Cooling air enters and leaves a drone dock through two framed openings, and this part keeps insects, leaves and coarse dust out of them. Each frame has a 122 x 60 mm opening with 7 mm corner radii. The mesh lies against the flat back of the frame's face. Measured from the opening's centre, locating pegs begin 64.9 mm to each side, and a latch begins 35.3 mm above. An 80 mm fan draws air through, and the frame is pulled out and rinsed by hand. Provide for 10,000 a year, outdoors from −20 to +45 °C.

Airflow asks for an open weave over the whole window, and rinsing asks for something that does not rust or hold a crease. A 1 mm fabric does both.

The outline is 129 x 69 mm. That laps the frame by 3.5 mm at the sides and 4.5 mm above and below, enough for a bonded edge all round. It stays 0.4 mm inside the pegs and 0.8 mm below the latch, so the latch can flex without rubbing the cloth.

The corners have an 8 mm radius, which leaves no loose tip to peel when the filter is washed.

The shape is flat with no holes, so a steel-rule die cuts it in one stroke. It is symmetrical both ways and cannot be fitted the wrong way round.

The model, in CadQuery:

```python
"""Filter mesh."""

import cadquery as cq

FILTER_W = 136
FILTER_H = 76

result = (
    cq.Workplane("XY")
    .rect(FILTER_W - 7, FILTER_H - 7)
    .extrude(1)
    .edges("|Z")
    .fillet(8)
)
```
